The tilting camera of a drone is driven by a motor on one side and runs on a small ball bearing on the other. Design the pin for the bearing's side. Distances run inward from the outer face of the fork that holds the camera.
- Fork: 5 mm of aluminium with a 4 mm hole.
- Bearing: 4 × 9 × 4 mm, in the camera's wall from 9 to 13 mm. Behind it is a 7.5 mm hole, 1 mm deep, and then the electronics.
- The pin goes in last, from outside, and must stop at the right depth.
- No assembly force may pass through the bearing's balls.
- It carries half of a 1.05 kg camera, at up to 10 g.
- A stop pin stands 12.5 mm from the axis at its nearest.
- Weather: rain and damp. 120 a year.

The pin sticks out of the fork and carries the bearing 6 mm from its inner face. At 10 g that is 52 N × 6 mm = 312 N mm, or about 50 MPa in a 4 mm shank. Strength is no problem, so I take stainless 303, which turns cleanly and stands the damp.

The fit matters more. A press fit would push through the balls, so the shank is 3.98 mm and slides into both fork and bearing by hand. Adhesive in the fork and in the inner race then holds it.

A cap 13 mm across and 2.5 mm thick stops against the fork and so sets the depth. It stays well inside the stop pin, and its outer edge is bevelled by 1 mm.

The shank is 14 mm long. It passes right through the bearing and ends 1 mm beyond, level with the wall's inside. A small chamfer at the tip helps it find the bearing.

The model, in CadQuery:

```python
"""Pivot pin. z = 0 is the fork's outer face, and the shank runs inward to -z.
A slip fit in the fork and in the camera's bearing, bonded in both, so that no press force passes through the balls."""

import cadquery as cq

PIVOT_BEARING = (4, 9, 4)  # ball bearing 684
PIVOT_CAP, PIVOT_PIN_L = (13, 2.5), 14
LEAD_IN = 0.5

shank, (cap, height) = PIVOT_BEARING[0] - 0.02, PIVOT_CAP
head = cq.Workplane("XY").circle(cap / 2).extrude(height).faces(">Z").edges().chamfer(1)
pin = (
    cq.Workplane("XY")
    .circle(shank / 2)
    .extrude(-PIVOT_PIN_L)
    .faces("<Z")
    .edges()
    .chamfer(LEAD_IN)
    .union(head)
)

result = pin
```
